The blades of a small suction impeller in a window cleaning robot need a cover on their inlet side, so that air cannot slip over their edges at 21,000 rpm. Heights count from the top of the fixed floor below, which has a 26 mm inlet hole inside a collar of 30.4 mm bore and 3 mm height. The impeller is glass-filled nylon, 66 mm across, with nine curved blades between radii 13.8 and 32.2 mm, the middle of each on an arc through radii 14.5, 23 and 31.5 mm at 0, 37.2 and 62 degrees, clockwise from above; the channel between them begins at height 5.5, and the blade tips, 1.17 mm thick, reach down to 4.8. The shroud turns with the blades, must sit true to them without touching the floor or its collar, and handles damp air; 50,000 are needed a year.

It has to weld to glass-filled nylon and stand the same speed, so it is moulded in the same PA6-GF30.

The plate is 66 mm across and 1.5 mm thick, from height 4 to 5.5, so it clears the collar by 1 mm. Nine grooves take the blade tips. They are 0.7 mm deep, which leaves 0.8 mm of plate, and 0.2 mm narrower than the tips. In welding, the tips melt their way in and then hold the shroud without play. They are too wide to enter the grooves beforehand, so a mandrel through the neck and the impeller's hub keeps the shroud centred until the melt has set.

A neck of 26 mm bore and 29 mm outside reaches down into the collar. It keeps 0.7 mm clear both at the side and above the floor, so air that leaks back must turn through a narrow gap. The bore's upper edge is rounded by 0.6 mm, where the air bends outward into the blades.

The part in CadQuery (millimetres):

```python
"""Impeller shroud, about the impeller's axis; the top of the fixed floor is at z = 33."""

import math
import cadquery as cq

WALL = 2
DRAFT = 1
LID_Z = 31                      # underside of the fixed floor
LID_TOP = LID_Z + WALL
IMPELLER_R, EYE_R, BLADES, BLADE_H, IMPELLER_T = 33, 13, 9, 6.5, 1.5
BLADE_SWEEP, BLADE_T, BLADE_SUNK, WELD_SHEAR = 62, 1.4, 0.7, 0.2            # the blades' tips are that much thicker than their grooves
SHROUD_Z, INLET_GAP = 37, 0.7
BLADE_Z = SHROUD_Z + IMPELLER_T


def lean(height, angle=DRAFT):
    """How far a drafted face moves in over that height."""
    return abs(height) * math.tan(math.radians(angle))


def polar(radius, angle):
    return radius * math.cos(math.radians(angle)), radius * math.sin(math.radians(angle))


def blade_outline(thick, z):
    """One blade, curved back from the eye; the impeller turns anticlockwise."""
    inner, outer = EYE_R + 1.5, IMPELLER_R - 1.5
    return (
        cq.Workplane("XY", origin=(0, 0, z))
        .moveTo(*polar(inner, 0))
        .threePointArc(polar((inner + outer) / 2, -0.6 * BLADE_SWEEP), polar(outer, -BLADE_SWEEP))
        .wire()
        .offset2D(thick / 2)
    )


foot, outer = LID_TOP + INLET_GAP, EYE_R + IMPELLER_T
shroud = (
    cq.Workplane("XZ")
    .polyline([(EYE_R, foot), (outer - 0.1, foot), (outer, SHROUD_Z), (IMPELLER_R, SHROUD_Z), (IMPELLER_R, BLADE_Z), (EYE_R + 0.1, BLADE_Z)])
    .close()
    .revolve(360, (0, 0, 0), (0, 1, 0))
)
# The inlet's outer corner under the shroud, then its inner edge on top
shroud = shroud.edges(cq.selectors.RadiusNthSelector(3)).fillet(0.5)
shroud = shroud.faces(">Z").edges(cq.selectors.RadiusNthSelector(0)).fillet(0.6)

# Shear joint: the blades' tips melt their way into narrower grooves, which then hold the shroud without play
groove = blade_outline(BLADE_T - 2 * lean(BLADE_H) - WELD_SHEAR, BLADE_Z).extrude(-BLADE_SUNK)
for i in range(BLADES):
    shroud = shroud.cut(groove.rotate((0, 0, 0), (0, 0, 1), i * 360 / BLADES))

result = shroud
```
